- Carries a tyre on a small rover and joins it to the axle. Four per rover, twenty a year.
- Datum: the tyre's inner side face is z = 0; z points outward along the axle.
- Tyre: 30 wide, bore 52, with a step in its outer face 56.2 across and 1.5 deep.
- Drive: a hexagon 12 across flats, from z 12.8 to 18.3; it turns the wheel with up to 0.75 N m.
- Axle: 5 mm, plain to z 19, then M4 to its end at z 28.5. Washer and lock nut together need 5.8.
- Inside the wheel, from z = 0 to 13, steering parts stand up to 21 from the axle. At full bump the end of a front lower arm also swings in near z = 0: up to 23.3 from the axle at 30° of lock, where the servo's travel ends, and up to 24.0 at the steering stop (32.6°), which a knock can reach.
- The wheel bears 17 N on a slope, more over bumps.
- Damp, 45 °C.

Steering parts reach into the wheel, so the disc must sit well outboard and the barrel must stay open behind it. The barrel is 52 outside with a 1.6 wall. That leaves a radius of 24.4 inside, 3.4 mm clear of those parts, but at full bump only 1.1 mm clear of the lower arm's end at 30° of lock, and 0.4 mm at the steering stop. Play in the hinges and kingpins can use up that 0.4 and let the arm rub. The arm must therefore get a 1 mm bevel on both rear edges at its outer end, which leaves 1.2 mm at the stop.

The disc's middle lies on the hexagon's face at z 18.3 and is 3 thick. With washer and nut the stack ends at 27.1, so the thread shows 1.4 beyond the lock nut. A boss 18 across reaches back over the hexagon for 4.5 mm with 0.1 of play on each flat.

From the boss the disc slopes outward to the barrel, which makes it stiffer than a flat one. Six 10 mm holes leave spokes 7.5 wide at the narrowest. A lip 56 across fills the tyre's step and sets its place for gluing.

PA12 from powder needs no mould at twenty a year and takes knocks.

The part in CadQuery (millimetres):

```python
"""Rim. Its inner edge lies on z = 0."""

import math

import cadquery as cq

WIDTH = 220
TYRE_W = 30
RIM_D, RIM_WALL, RIM_SPOKES = 52, 1.6, 6  # spokes
WHEEL_X = WIDTH / 2 - TYRE_W  # the tyre's inner face
SMALL_BEARING = (5, 11, 4)
SHAFT_D = SMALL_BEARING[0]
HUB_X, HUB_L = 82, 10  # inner face of the wheel bearings, and the length over both
HEX_AF = 12
HEX_L = 6
HEX_Z = HUB_L + 0.3  # from the inner bearing's face
RIM_WEB = 3


def ring(section):
    """Revolves a closed section of (diameter, z) corners about z."""
    points = [(d / 2, z) for d, z in section]
    return cq.Workplane("XZ").polyline(points).close().revolve(360, (0, 0), (0, 1))


web, barrel = HUB_X + HEX_Z + HEX_L - WHEEL_X, RIM_D - 2 * RIM_WALL
rim = ring([(barrel, 0), (RIM_D - 1, 0), (RIM_D, 1), (RIM_D, TYRE_W - 1.5), (RIM_D + 4, TYRE_W - 1.5), (RIM_D + 4, TYRE_W + 0.5),
            (barrel, TYRE_W + 0.5), (barrel, web + 8), (22, web + RIM_WEB),
            (0, web + RIM_WEB), (0, web - 4.5), (18, web - 4.5), (18, web), (22, web), (barrel - 3, web + 7 - RIM_WEB), (barrel, web + 7 - RIM_WEB)])

spokes = cq.Workplane("XY").polarArray(17.5, 0, 360, RIM_SPOKES).circle(5).extrude(TYRE_W)
hexagon = (
    cq.Workplane("XY", origin=(0, 0, web))
    .polygon(6, (HEX_AF + 0.2) / math.cos(math.pi / 6))
    .extrude(-5)
)
bore = cq.Workplane("XY", origin=(0, 0, web)).circle((SHAFT_D + 0.2) / 2).extrude(RIM_WEB)

result = rim.cut(spokes).cut(hexagon).cut(bore)
```
